A small camera sits beside each wrist of a two-handed robot. Its bracket embraces half of a round adapter, and this part closes the ring on the other half.

- Adapter: 60 mm across, 13.8 mm high. The hand's cover begins 14.5 mm above the adapter's lower face, the datum.
- Bracket: M3 threads 37 mm either side of the adapter's axis, 7 mm up, facing this part.
- Adapter thread: one radial M3, 7 mm up, opposite the bracket's middle. It sets the camera's direction.
- Two of the hand's M4 cap screws lie under this half, 9 mm up, in 7.5 mm wide recesses. They sit 57° and 63° either side of its middle, swapped on the other hand, and must stay reachable.
- Load: about 60 g of camera 80 mm from the axis, swung by the arm.
- One design for both wrists, 200 a year.

The load is light and the shape is a half ring with openings, so it is printed in PA12, which also flexes enough to grip.

The ring is 4 mm thick and 14 mm high, 0.5 mm below the hand's cover. Ears 5 mm thick take the two M3 screws. Their faces stop 0.5 mm short of the middle plane, so the screws close the ring on the adapter and not ear on ear.

Two windows, 17 mm wide, lie 60° either side of the middle. That covers both screw positions, 57° and 63°, so the same part fits left and right. The windows start 6 mm up and are open at the top, which leaves a continuous hoop below them to carry the clamping force. A 3 mm key reaches both M4 screws there to tighten them. Their 7 mm heads reach down to 5.5 mm, 0.5 mm below the windows' floor, so they can't be drawn out until the clamp is off. The hand's third screw lies under the bracket, so the clamp has to come off anyway before the hand does.

A hole in the middle takes the radial M3 screw. Friction holds the camera's weight, and this screw keeps the bracket from creeping round the wrist.

The model, in build123d:

```python
"""Camera clamp."""

from collections import namedtuple
from functools import cache
from build123d import *

ADAPTER_R, ADAPTER = 30, 14
CLAMP_WALL = 4
CLAMP_SCREW = 37
CLAMP_WINDOW = (17, 6)
PITCHES = {2: 0.4, 2.5: 0.45, 3: 0.5, 4: 0.7, 5: 0.8, 6: 1, 8: 1, 10: 1.5}  # M8 has the fine pitch, 1 mm
Bore = namedtuple("Bore", "place d depth tap sink ream flat", defaults=(0, 0, False, False))


def clearance(m):
    return {2: 2.4, 2.5: 2.9, 3: 3.4, 4: 4.5, 5: 5.5, 6: 6.6, 8: 9, 10: 11}[m]


def plain(places, m, depth):
    return [Bore(p, clearance(m), depth + 0.5) for p in places]


def circle(r, z, angles):
    return [Rot(0, 0, a) * Pos(r, 0, z) for a in angles]


def radial(r, z, angles):
    return [p * Rot(0, 90, 0) for p in circle(r, z, angles)]


def turned(*corners, at=Location(), mode=Mode.ADD):
    """Revolves corners (radius, z) about Z; a third number chamfers that corner."""
    points = []
    for before, here, after in zip(corners[-1:] + corners[:-1], corners, corners[1:] + corners[:1]):
        p = Vector(here[:2])
        points += [p + (Vector(q[:2]) - p).normalized() * here[2] for q in (before, after)] if len(here) > 2 else [p]
    with BuildSketch(Plane(at * Plane.XZ.location)) as section:
        Polygon(*points, align=None)
    return revolve(section.sketch, Axis(at), mode=mode)


def ring(inner, outer, z0, z1, **how):
    return turned((inner, z0), (outer, z0), (outer, z1), (inner, z1), **how)


def block(x, y, z, corner=0, at=Location(), mode=Mode.ADD):
    """A box from and to along each axis, with its edges along Z rounded."""
    with BuildSketch(Plane(at * Pos(sum(x) / 2, sum(y) / 2, z[0]))) as plan:
        RectangleRounded(x[1] - x[0], y[1] - y[0], corner) if corner else Rectangle(x[1] - x[0], y[1] - y[0])
    return extrude(plan.sketch, z[1] - z[0], mode=mode)


def both(width):
    return -width / 2, width / 2


@cache
def drill_shape(d, depth, tap, sink, flat):
    core = d - PITCHES[d] if tap else d
    mouth = [(sink / 2 + 0.1, 0.1), (d / 2, (d - sink) / 2)] if sink else [(d / 2, 0.1)]
    thread = [(d / 2, -tap), (core / 2, -tap)] if tap else []
    with BuildPart() as hole:
        turned((0, 0.1), *mouth, *thread, (core / 2, -depth), (0, -depth - (0 if flat else 0.3 * core)))
    return hole.part


def drill(bores):
    for flat in (True, False):
        if shapes := [b.place * drill_shape(b.d, b.depth, b.tap, b.sink, b.flat) for b in bores if b.flat == flat]:
            add(shapes, mode=Mode.SUBTRACT)


def clamp_screws(x):
    return [Pos(x, y, ADAPTER / 2) * Rot(0, -90, 0) for y in both(2 * CLAMP_SCREW)]


def clamp_half(ear):
    with BuildPart() as half:
        ring(0, ADAPTER_R + CLAMP_WALL, 0, ADAPTER)
        block((-ear, ear), both(2 * CLAMP_SCREW + 9), (0, ADAPTER), 2)
        block((-60, 0.5), both(120), (0, ADAPTER), mode=Mode.SUBTRACT)
    return half.part


CLOCKING_SCREW = radial(ADAPTER_R + CLAMP_WALL, ADAPTER / 2, [180])  # sets the camera's place round the wrist

with BuildPart() as clamp:
    add(Rot(0, 0, 180) * clamp_half(5.5))
    ring(0, ADAPTER_R, 0, ADAPTER, mode=Mode.SUBTRACT)
    for place in radial(ADAPTER_R, 0, (120, 240)):
        block((-2 * ADAPTER, -CLAMP_WINDOW[1]), both(CLAMP_WINDOW[0]), (-3, CLAMP_WALL + 0.5), 3, at=place, mode=Mode.SUBTRACT)
    drill(plain(clamp_screws(-5.5) + CLOCKING_SCREW, 3, 5))

result = clamp.part
```
